- One layer of an omni wheel, between two other plates; it holds the pins of eleven rollers.
- Datum: the wheel's axis, with the first roller and first screw on one radius.
- Rollers: 13 mm across, 8.2 mm wide at the hub, evenly spaced with centres at 27 mm radius. Each turns on a 2 x 12 mm hardened pin, tangent to the wheel.
- The plates on both faces are solid beyond 4.4 mm either side of each roller's middle.
- Hub: 20.97 mm. Three M4 screws on a 28 mm circle. A 3 mm dowel opposite the first, at 14.5 mm radius.
- Worst load: 28.5 N inward on one roller.
- The plate must stay off the floor, which is 33.5 mm from the axis.
- Carpet, lint, no oil. 24 a year.

The pins can lie in open slots, because the neighbouring plates close both faces. That turns eleven awkward cross holes into a flat outline, laser cut from 2.28 mm 5052-H32 with nothing to tool up. The sheet is 0.28 mm thicker than the pin, so clamping the stack doesn't pinch it.

Each slot is 12.5 x 2.3 mm. Its inner edge lies at 26 mm radius, where the floor load presses the pin. The pockets are 8.8 mm wide, which leaves the roller 0.3 mm a side and each pin end 1.6 mm of seat for its 14.25 N.

Pocket floors at 19.5 mm clear the tyre by 1 mm and leave webs of 2.5 mm between pockets at their root. The 60 mm outside diameter keeps the plate 3.5 mm inside the tyres. The 21 mm bore and the 3.03 mm dowel hole locate the plate; the 4.5 mm screw holes are free. A laser holds only about 0.1 mm, too coarse for the 0.03 mm of clearance on the hub and the dowel. So it cuts the bore 0.5 mm small and leaves the dowel hole out, since a reamer would follow a laser-cut hole that is out of place. In one setting the bore is then bored to size, and the dowel hole spotted, drilled and reamed.

The part in build123d (millimetres):

```python
"""Middle plate."""

import math
from build123d import *

M4_CLEAR = 4.5
SLIP = 0.03  # clearance of every pilot
EDGE = 0.3  # lead-in chamfers
WHEEL_D = 67
PLATE_D = 60
MIDDLE_T = 2.28
ROLLERS = 11
ROLLER_D = 13
PIN_D = 2
SLOT_W, SLOT_L = 2.3, 12.5  # the floor presses the pin on the slot's inner edge
POCKET_W, POCKET_FLOOR = 8.8, 19.5
STACK_BORE = 21  # fits over the hub
WHEEL_SCREWS, WHEEL_SCREW_PCD = 3, 28
DOWEL_D = 3
DOWEL_R = 14.5
ROLLER_R = (WHEEL_D - ROLLER_D) / 2


def polar(r, degrees):
    return r * math.cos(math.radians(degrees)), r * math.sin(math.radians(degrees))


WHEEL_HOLES = [polar(WHEEL_SCREW_PCD / 2, 360 / WHEEL_SCREWS * k) for k in range(WHEEL_SCREWS)]


def plate_sketch(bore, slots=False):
    """A layer of the wheel: roller pockets, screw holes and bore; the middle layer also has the slots for the pins."""
    with BuildSketch() as plate:
        Circle(PLATE_D / 2)
        with PolarLocations(POCKET_FLOOR, ROLLERS):
            Rectangle(ROLLER_D, POCKET_W, align=(Align.MIN, Align.CENTER), mode=Mode.SUBTRACT)
        if slots:
            with PolarLocations(ROLLER_R + (SLOT_W - PIN_D) / 2, ROLLERS):
                Rectangle(SLOT_W, SLOT_L, mode=Mode.SUBTRACT)
        with Locations(*WHEEL_HOLES):
            Circle(M4_CLEAR / 2, mode=Mode.SUBTRACT)
        Circle(bore / 2, mode=Mode.SUBTRACT)
    return plate.sketch


def rims(part, d, *levels):
    """The circular edges of one diameter at these heights."""
    return [e for e in part.edges().filter_by(GeomType.CIRCLE) if abs(2 * e.radius - d) < 1e-3 and any(abs(e.arc_center.Z - z) < 1e-3 for z in levels)]


with BuildPart() as plate:
    extrude(plate_sketch(STACK_BORE, slots=True), MIDDLE_T)
    chamfer(rims(plate, STACK_BORE, 0), EDGE)
    with Locations((-DOWEL_R, 0)):
        Hole((DOWEL_D + SLIP) / 2)

result = plate.part
```
